Job: sits in the rear end of a telescopic handle's inner tube, guides the outer tube that slides over it, and carries the ring that locks the two when the outer is twisted.

Datum: the inner tube's rear end.

- Inner tube: steel, 25.4 mm outside, 23.0 mm bore, 1.2 mm wall that can be formed once the plug is in. No turning, no pulling out.
- Outer tube: 27.175 mm bore, with a 26.2 mm bead that must catch on the plug at full reach. Its closed end comes within 63 mm.
- Lock ring: 14 mm long, 9.2 mm split hub. Its shoe reaches 13.69 mm from the axle's centre and must squeeze the bore by 0.6 mm at dead centre. It turns 170° between stops, the last 15° past dead centre. Its outer webs, 1.6 mm thick, stand 70° either side of the shoe's middle.

Loads: 430 N sideways, 200 N along, 2.5 N m twist. Water must drain through. 200,000 a year.

Acetal slides well against both the nylon ring and the steel bore, and moulds accurately, so this is one split-mould piece.

The lock sets the axle. It is 9 mm in diameter, and its offset follows from the ring: 13.59 + 0.6 - 13.69 = 0.5 mm. With the shoe turned away, that leaves 0.35 mm free. A bar beside the axle ties the flanges together, and its edges stop the ring's webs at both ends of the 170°.

Three flanges, 26.9 mm across, bear on the outer tube. They are spaced over 46 mm to resist tilting, and the front one overlaps the bead by about 0.36 mm. They are set slightly off centre, to touch the bore opposite the locked shoe, so the tubes lock in line.

A 30 mm spigot enters the inner tube. Eight recesses take dimples from its wall, against twist and pull. A side core hollows spigot and guide and leaves a 3 mm bore through the axle. This avoids thick lumps and lets water out.

The part in FreeCAD (millimetres):

```python
"""Cam plug. A spigot for the inner tube, a guide that is the outer tube's rear bearing, and an off-centre axle between two flanges."""

import FreeCAD as App
import Part
from FreeCAD import Vector
from math import cos, radians, sin, tan

PRESS = 0.08
DRAFT = tan(radians(0.55))
OUTER_D, INNER_D = 28.575, 25.4
OUTER_WALL = 0.7
INNER_WALL = 1.2
OUTER_BORE, INNER_BORE = OUTER_D - 2 * OUTER_WALL, INNER_D - 2 * INNER_WALL
DIMPLE_R, DIMPLE_DEPTH, DIMPLE_ROWS, DIMPLES = 4, 1, (8, 23), 4
SPIGOT_LEN, GUIDE_LEN, PLUG_WALL, FLANGE_D, FLANGE_T = 30, 28, 2.5, 26.9, 3.5
AXLE_D, AXLE_BORE, AXLE_LEN, THROW = 9, 3, 14.4, 0.5
LOCK_TURN = 170
PAST_CENTRE = 15
STOP_FROM, STOP_TO = 8.6, 10.2  # the stop bar, from the axle's centre
RING_WALL = 1.6
WEB_SPAN = 140
CAM_AT = LOCK_TURN / 2 - PAST_CENTRE - 180  # the way that the plug's axle is off centre, from its stop bar
CAM_WAY = Vector(cos(radians(CAM_AT)), sin(radians(CAM_AT)), 0)
CAM = CAM_WAY * THROW


def turned(*profile):
    """Revolves a profile of (radius, z) about z."""
    points = [Vector(r, 0, z) for r, z in profile]
    face = Part.Face(Part.makePolygon(points + points[:1]))
    return face.revolve(Vector(0, 0, 0), Vector(0, 0, 1), 360)


def plug_hollow():
    """What the side core leaves hollow in the plug; it runs right through, and drains the inner tube."""
    cup, floor, axle = INNER_BORE / 2 - PLUG_WALL, GUIDE_LEN - FLANGE_T, AXLE_LEN + 2 * FLANGE_T
    narrow = cup - (SPIGOT_LEN + floor) * DRAFT
    hollow = turned((0, -SPIGOT_LEN), (cup + 0.3, -SPIGOT_LEN), (narrow + 0.3, floor - 1), (narrow - 0.7, floor), (0, floor))
    bore = turned((0, floor), (AXLE_BORE / 2 + axle * DRAFT, floor), (AXLE_BORE / 2, floor + axle), (0, floor + axle))
    return hollow.fuse(bore.translated(CAM))


spigot, flange, rear = (INNER_BORE + PRESS) / 2, FLANGE_D / 2, GUIDE_LEN + AXLE_LEN
seat, draft = AXLE_D / 2 + THROW + 1.2, 0.2
plug = turned((0, -SPIGOT_LEN), (spigot - 0.5, -SPIGOT_LEN), (spigot, 1.5 - SPIGOT_LEN), (spigot, GUIDE_LEN - 1), (0, GUIDE_LEN - 1))

# The flanges bear on the bore opposite the ring's shoe, so that the locked tubes are in line.
bearing = CAM_WAY * (flange - OUTER_BORE / 2)
for profile in (
    [(0, 0), (flange, 0), (flange, FLANGE_T - draft), (0, FLANGE_T + draft)],
    [(0, GUIDE_LEN - FLANGE_T - draft), (flange, GUIDE_LEN - FLANGE_T + draft), (flange, GUIDE_LEN - draft),
     (seat, GUIDE_LEN), (0, GUIDE_LEN)],
    [(0, rear), (seat, rear), (flange, rear + draft), (flange, rear + FLANGE_T - 0.7),
     (flange - 0.4, rear + FLANGE_T - 0.3), (0, rear + FLANGE_T)],
):
    plug = plug.fuse(turned(*profile).translated(bearing))

# A bar ties the flanges together; the ring's outer webs meet its edges when free, and when a worn lock has passed dead centre.
turn = radians(180 - (WEB_SPAN + LOCK_TURN) / 2)
edge = [(r * cos(turn) + RING_WALL / 2 * sin(turn), r * sin(turn) - RING_WALL / 2 * cos(turn)) for r in (STOP_FROM, STOP_TO)]
outline = [(edge[0][0] - 0.1, 0), *[(x, -y) for x, y in edge], (STOP_TO, 0), *edge[::-1]]
base = CAM + Vector(0, 0, GUIDE_LEN - draft)
points = [base + Vector(x, y, 0) for x, y in outline]
axle = Part.makeCylinder(AXLE_D / 2, AXLE_LEN + 2 * draft, base)
bar = Part.Face(Part.makePolygon(points + points[:1])).extrude(Vector(0, 0, AXLE_LEN + 2 * draft))
plug = plug.multiFuse([axle, bar]).removeSplitter()

axle_ends = [e for e in plug.Edges if isinstance(e.Curve, Part.Circle) and abs(e.Curve.Radius - AXLE_D / 2) < 0.01]
plug = plug.makeFillet(0.5, axle_ends).cut(plug_hollow())

for z in DIMPLE_ROWS:
    reach = INNER_D / 2 + DIMPLE_R - DIMPLE_DEPTH
    angles = [radians((180 + 360 * i) / DIMPLES) for i in range(DIMPLES)]
    punches = [Part.makeSphere(DIMPLE_R + INNER_WALL, Vector(reach * cos(a), reach * sin(a), -z)) for a in angles]
    plug = plug.cut(punches)

result = plug
Part.show(result)
```
